Where an arm leaves the frame of a farm drone, two bolts and the side of a casting lie open to rain and dust. A cover is needed for two opposite corners, one turned half round from the other.

Millimetres from the aircraft's middle, with z = 0 on the deck:
- Bolts with nuts at (157, 157) and (188, 188) stand 11 high.
- An M4 thread for fixing from above lies under the deck at (148, 200).
- The casting's outer side is at x = 195, from y = 130 to 172. Cover it down to about z = -60.
- The deck's edge runs from (165, 135) to (207, 177) and on to (160, 232), with rounded corners.
- The arm leaves along the diagonal below the deck, in a socket 53 wide.
- Neighbouring covers end at x = 126 and begin at y = 229.
- Full sun, rain and knocks from handling.
- 240 a year.

A thin shell with a skirt on one side suits injection moulding, and ASA stands the sun. Walls are 2 mm, but the leaning ones grow to 2.8 mm at the crown. The upright faces have 1 degree of draft.

The foot starts at x = 128 and ends at y = 226, so it clears both neighbours by 2 to 3 mm. The walls rise upright to 16 mm, which clears the outer bolt, then lean in to a crown at 44 mm.

The fixing screw sits at the bottom of a 9 mm well with a 3 mm floor, so the screw clamps solid plastic on the deck and not the crown.

Only one cheek goes down to z = -60, 1 to 2 mm off the casting's side. It then turns outward along the arm's socket. Its edges lean 3.5 degrees, where the mould halves shut on each other, and that takes 3.7 mm off each end by the foot. A cheek from y = 131.5 to 170 at the rim would leave strips of the casting's side up to 5 and 6 mm wide uncovered. So the cheek leaves the rim from y = 126.2 to 175.8, and still covers y = 129.9 to 172.1 at its foot. The cover's rim makes room for it with a side at y = 124 and a corner at (228, 179). That side can go no further, for the head of a screw in the frame's beam is only 0.4 mm from it. Inside corners are rounded to 1.2 mm, the one round the well's floor to 0.5 mm. The two where the cheek's edges meet the rim have the 1.2 mm too, for a knock on the cheek could start a crack at a sharp one.

The part in CadQuery (millimetres):

```python
"""Corner cover."""

import math
import cadquery as cq

CLEAR = {2.9: 3.2, 3: 3.4, 3.5: 3.9, 4: 4.5, 5: 5.5, 6: 6.6}


def tan(degrees):
    return math.tan(math.radians(degrees))


def grown(outline, by):
    """An anticlockwise outline with every side moved outward."""
    result = []
    for before, corner, after in zip([outline[-1], *outline], outline, [*outline[1:], outline[0]]):
        here = cq.Vector(*corner)
        a, b = (here - cq.Vector(*before)).normalized(), (cq.Vector(*after) - here).normalized()
        moved = here + cq.Vector(a.y + b.y, -a.x - b.x) * (by / (1 + a.dot(b)))
        result.append((moved.x, moved.y))
    return result


BEAM_H = 60
LEG_X = 148
LEG_Y = 200
DRAFT = 1
INSIDE_R, WELL_FLOOR_R = 1.2, 0.5  # inside corners of mouldings
SHUT_OFF = 3.5  # degrees; the cheek's edges lean where the mould halves shut
CORNER_COVER_FOOT = [(128, 124), (198, 124), (198, 149), (228, 179), (167, 226), (128, 226)]
CORNER_COVER_CROWN = [(129, 130), (166, 130), (166, 160), (187, 181), (160, 222), (129, 222)]
CORNER_COVER_EAVE, CORNER_COVER_H, CORNER_COVER_WALL = 16, 44, 2
CASTING_SIDE, CHEEK_EDGES = 195, [(126.2, -1), (175.8, 1)]  # y where each edge of the cheek leaves the rim, and its way outward


def tapered(levels):
    """A ruled body through outlines at their heights."""
    wires = [cq.Wire.makePolygon([cq.Vector(x, y, z) for x, y in outline], close=True) for z, outline in levels]
    return cq.Workplane(obj=cq.Solid.makeLoft(wires, True))


def corner_body(inset):
    """A corner cover with its screw well, down to the foot of its cheek; with an inset, the room in it."""
    levels = [(z - inset / 2, grown(CORNER_COVER_FOOT, -inset - z * tan(DRAFT))) for z in (-BEAM_H, CORNER_COVER_EAVE)]
    r, floor = 4.5 + inset, 0 if inset else 3
    well = (
        cq.Workplane("XZ", origin=(LEG_X, LEG_Y, 0))
        .polyline([(0, floor), (r, floor), (r + CORNER_COVER_H * tan(DRAFT), CORNER_COVER_H), (0, CORNER_COVER_H)])
        .close()
        .revolve(360, (0, 0), (0, 1))
        .faces("<Z").edges().fillet(WELL_FLOOR_R)
    )
    body = tapered([*levels, (CORNER_COVER_H - inset, grown(CORNER_COVER_CROWN, -inset))]).cut(well)
    if inset:
        return body.edges().filter(lambda edge: edge.BoundingBox().zmax > CORNER_COVER_EAVE / 2).fillet(INSIDE_R)
    # the valley that runs from the cheek's foot to the crown
    (x0, y0), (x1, y1) = CORNER_COVER_FOOT[2], CORNER_COVER_CROWN[2]
    lower = cq.selectors.NearestToPointSelector((x0, y0, (CORNER_COVER_EAVE - BEAM_H) / 2))
    upper = cq.selectors.NearestToPointSelector(((x0 + x1) / 2, (y0 + y1) / 2, (CORNER_COVER_EAVE + CORNER_COVER_H) / 2))
    return body.edges(lower + upper).fillet(INSIDE_R)


def beside_cheek():
    """The space below the rim, all but the cheek's; the cheek's edges lean, and are rounded where they meet the rim."""
    space = cq.Workplane("XY").box(CASTING_SIDE - 100, 150, BEAM_H, centered=False).translate((100, 100, -BEAM_H))
    for y, out in CHEEK_EDGES:
        side = (
            cq.Workplane("YZ", origin=(CASTING_SIDE, 0, 0))
            .polyline([(y - out * BEAM_H * tan(SHUT_OFF), -BEAM_H), (y, 0), (y + out * 70, 0), (y + out * 70, -BEAM_H)])
            .close()
            .extrude(250 - CASTING_SIDE)
            .edges(cq.selectors.NearestToPointSelector(((CASTING_SIDE + 250) / 2, y, 0)))
            .fillet(INSIDE_R)
        )
        space = space.union(side)
    return space


def make_corner_cover():
    screw_hole = cq.Workplane("XY", origin=(LEG_X, LEG_Y, 0)).circle(CLEAR[4] / 2).extrude(3)
    return (
        corner_body(0)
        .cut(corner_body(CORNER_COVER_WALL))
        .cut(beside_cheek())  # only the cheek goes down the casting's side
        .cut(screw_hole)
    )


result = make_corner_cover()
```
